- Links a carriage moving up and down inside a closed column to a plate holder in front of the column.
- Datum: centre of the carriage's rear mounting face.
- Carriage: M3 threads 20 mm left and right, at datum height.
- Column: 70 mm wide, screw heads reaching 36.7 mm from centre. Its front is closed. Each side has an upright slot from 3.5 mm in front of the datum to 3.5 mm behind it, 189 mm high. Travel is 172 mm.
- Holder: hangs from two M2.5 bolts 43 mm left and right, 27 mm up, through a bar whose rear face is 34.5 mm forward.
- Switch cam: 4 mm press-fit stem, 27.9 mm left at datum height.
- Load: 7 N down, 42 mm forward.
- The holder must not visibly sag or swing.
- Reagent vapour and drips. 250 a year.

Since the front is closed, the load has to go out through both sides and round the column. A fork cut from one stainless sheet does this without welds, and it withstands the drips.

The sheet is 2.5 mm thick, which leaves 3.5 mm free in front of it and 1 mm behind in the slot. The crossbar is 10 mm high: with 172 mm of travel it sweeps 182 of the slot's 189 mm. It spans 96 mm, and its legs start 38 mm from centre, clear of the screw heads.

Each leg rises, bends forward over the top, and bends up again into a tab for the hanger bolt. Both bends have a 2.5 mm inner radius, equal to the sheet. If one leg takes all 7 N, 43 mm from its middle, it sees 301 N·mm; on 10 × 2.5 mm that is about 29 MPa.

The holes are 3.4 mm for the carriage, 2.7 mm for the bolts and 4 mm for the cam. The bolt holes' edges lie only 1.15 mm from the tabs' bends, where twice the sheet, 5 mm, is usual. Cut in the flat blank they would be pulled out of round, so these two are drilled after bending, in a jig pinned to the carriage holes, which also keeps bending errors out of their height.

The part in FreeCAD (millimetres):

```python
"""Arm.

x to the right, y to the rear, z up. The datum, on the carriage's rear face, lies at y = -3.5."""

import math

import FreeCAD as App
import Part
from FreeCAD import Vector

CLEAR = {2: 2.4, 2.5: 2.7, 3: 3.4, 4: 4.5, 5: 5.5}
CHASSIS_X = 25
ARM_SCREW_X = 20
ARM_T, ARM_R, ARM_X, ARM_W, ARM_Y = 2.5, 2.5, 48, 10, -1
ARM_RISE, ARM_TAB_Y, ARM_TAB_Z = 22, -38, 30.5
HANGER_X = ARM_X - ARM_W / 2
HANGER_Z = 27
SWITCH_T = 5.8
CAM_X = -CHASSIS_X - SWITCH_T / 2
CAM_STEM = 4
SIDES = (-1, 1)


def both_sides(half):
    """A whole outline from its right half."""
    return half + [(-x, *rest) for x, *rest in reversed(half)]


def outline(points, plane):
    """A closed polygon on the plane; a third number rounds that corner."""
    corners = [plane(*p[:2]) for p in points]
    bends = []
    for i, (corner, point) in enumerate(zip(corners, points)):
        if len(point) < 3:
            bends.append((corner, None, corner))
            continue
        radius = point[2]
        back = (corners[i - 1] - corner).normalize()
        ahead = (corners[(i + 1) % len(corners)] - corner).normalize()
        half_angle = back.getAngle(ahead) / 2
        setback = radius / math.tan(half_angle)
        middle = corner + (back + ahead).normalize() * (radius / math.sin(half_angle) - radius)
        bends.append((corner + back * setback, middle, corner + ahead * setback))
    edges = []
    for i, (start, middle, end) in enumerate(bends):
        edges.append(Part.LineSegment(bends[i - 1][2], start).toShape())
        if middle is not None:
            edges.append(Part.Arc(start, middle, end).toShape())
    return Part.Face(Part.Wire(edges))


def side_plane(y, z):
    """Sketches in y and z."""
    return Vector(-ARM_X, y, z)


def front_plane(x, z):
    """Sketches in x and z; an extrusion goes toward the front."""
    return Vector(x, 0, z)


front, under, outer_r = ARM_Y - ARM_T, ARM_RISE - ARM_T, ARM_R + ARM_T
through = 1 - ARM_TAB_Y

arm = outline([(ARM_Y, -ARM_W / 2), (ARM_Y, ARM_RISE, outer_r), (ARM_TAB_Y + ARM_T, ARM_RISE, ARM_R), (ARM_TAB_Y + ARM_T, ARM_TAB_Z),
               (ARM_TAB_Y, ARM_TAB_Z), (ARM_TAB_Y, under, outer_r), (front, under, ARM_R), (front, -ARM_W / 2)],
              side_plane).extrude(Vector(2 * ARM_X, 0, 0))
blank = outline(both_sides([(ARM_X, -ARM_W / 2, 2), (ARM_X, ARM_TAB_Z, 1), (ARM_X - ARM_W, ARM_TAB_Z, 1), (ARM_X - ARM_W, ARM_W / 2, 2)]),
                front_plane).extrude(Vector(0, -through, 0))
arm = arm.common(blank)

holes = [(s * ARM_SCREW_X, 0, CLEAR[3] / 2) for s in SIDES]
holes += [(s * HANGER_X, HANGER_Z, CLEAR[2.5] / 2) for s in SIDES]  # drilled after bending: too near the tabs' bends to be cut in the flat blank
holes.append((CAM_X, 0, CAM_STEM / 2))
for x, z, radius in holes:
    arm = arm.cut(Part.makeCylinder(radius, through, front_plane(x, z), Vector(0, -1, 0)))

result = arm.removeSplitter()
Part.show(result)
```
